This corner leg of a wine press frame carries 40 kN; 20 a year. Datums are its outer face, the middle of its width, and the floor.

It stands on a foot plate 8 mm thick and ends under a cap at 1,451 mm. Behind it a cross tube, 300 wide and 200 high, is welded on with its top at 1,456. A juice pan passes 175 mm behind the outer face.

The right side, 150 mm from the middle, takes (depth / height): a beam by six M16 bolts at 28 / 382, 447, 569, 634 and 95 / 382, 634, threaded into a plate welded inside; a guard by M10 at 35 / 682, 80 / 1,000 and 80 / 1,400; a sensor M18 × 1 at 75 / 781; and cables through 36 mm at 80 / 508. The left side takes M6 at 156 / 985 and 1,300. It is hosed daily.

The leg is a channel folded from one 5 mm sheet of stainless 304, 300 mm wide to match the cross tube and 170 mm deep, which leaves the pan 5 mm. It is open toward the middle of the press, so the threaded plate for the beam can be welded inside before a flat plate closes the back.

Load hardly counts: 40,000 N over about 3,150 mm² is 13 MPa. The cross tube carries 80,000 N in its middle and bends the leg's top as well: 80,000 N × 1,830 mm / 8 is 18.3 kN m at most, and over the closed leg's section modulus of 280,000 mm³ that is 65 MPa. Together they stay below 80 MPa, and 304 yields at about 210. The threads count more. In 5 mm of sheet an M10 screw finds about three turns, so the guard, the sensor and the M6 screws go straight into the leg without nuts that nobody could reach once it is closed.

The sheet is 1,443 mm long, from foot plate to cap. Outline and most openings are laser cut flat. Holes beside the bends are drilled after folding, so that the bend can't pull them out of shape. The M16 bolts pass 17.5 mm holes.

Hose water gets in past cables and threads, and without a drain the closed leg would hold it up to the cable opening, about 480 mm deep. So the lower edge of the left side has a notch 20 mm wide and 10 mm high, 80 mm behind the outer face, where the water runs out over the foot plate. It is cut with the outline, and stays open when the foot plate is welded on.

The part in CadQuery (millimetres):

```python
"""Front left leg."""

import cadquery as cq

FRAME_Y, FRAME_TOP, LEG_T, FOOT_T, CAP_T = 1000, 1456, 5, 8, 5
DUCT_Y = 920
DUCT_D = 36
LEFT_W, LEFT_D = 300, 170  # width and depth of the legs
BEAM_Z = 508
BEAM_BOLTS = [(972, z) for z in (-126, -61, 61, 126)] + [(905, z) for z in (-126, 126)]
CHEEK_BOLTS = [(965, 682), (920, 1000), (920, 1400)]
GUARD_SENSOR_AT = (925, 781)
GUARD_SENSOR_D = 18
PANEL_SCREWS = [(y, z) for y in (-844, 844) for z in (985, 1300)]
BEND_R = 8  # Inside radius on the brake
DRAIN_Y, DRAIN_W, DRAIN_H = 80, 20, 10  # Notch at the foot; the foot plate's weld leaves it open

LEG_H = FRAME_TOP - FOOT_T - CAP_T


def pierce(x, places, d, reach=30):
    """Cutters along X for holes through whatever lies within reach of each (y, z) place."""
    return (
        cq.Workplane("YZ", origin=(x, 0, 0))
        .pushPoints(places)
        .circle(d / 2)
        .extrude(reach, both=True)
    )


# A folded channel, open toward the middle of the press; y = 0 on its outer face.
inside = (
    cq.Workplane("XY", origin=(0, LEG_T, FOOT_T))
    .box(LEFT_W - 2 * LEG_T, LEFT_D, LEG_H, centered=(True, False, False))
    .edges("|Z and <Y")
    .fillet(BEND_R)
)
leg = (
    cq.Workplane("XY", origin=(0, 0, FOOT_T))
    .box(LEFT_W, LEFT_D, LEG_H, centered=(True, False, False))
    .edges("|Z and <Y")
    .fillet(BEND_R + LEG_T)
    .cut(inside)
)

leg = (
    leg
    .cut(pierce(LEFT_W / 2, [(FRAME_Y - y, BEAM_Z + z) for y, z in BEAM_BOLTS], 17.5))
    .cut(pierce(LEFT_W / 2, [(FRAME_Y - y, z) for y, z in CHEEK_BOLTS], 10))  # M10
    .cut(pierce(LEFT_W / 2, [(FRAME_Y - GUARD_SENSOR_AT[0], GUARD_SENSOR_AT[1])], GUARD_SENSOR_D))  # M18 x 1
    .cut(pierce(LEFT_W / 2, [(FRAME_Y - DUCT_Y, BEAM_Z)], DUCT_D))
    .cut(pierce(-LEFT_W / 2, [(FRAME_Y + y, z) for y, z in PANEL_SCREWS if y < 0], 6))  # M6
    .cut(cq.Workplane("XY", origin=(-LEFT_W / 2, DRAIN_Y, FOOT_T)).box(4 * LEG_T, DRAIN_W, 2 * DRAIN_H))  # Drain
)

result = leg
```
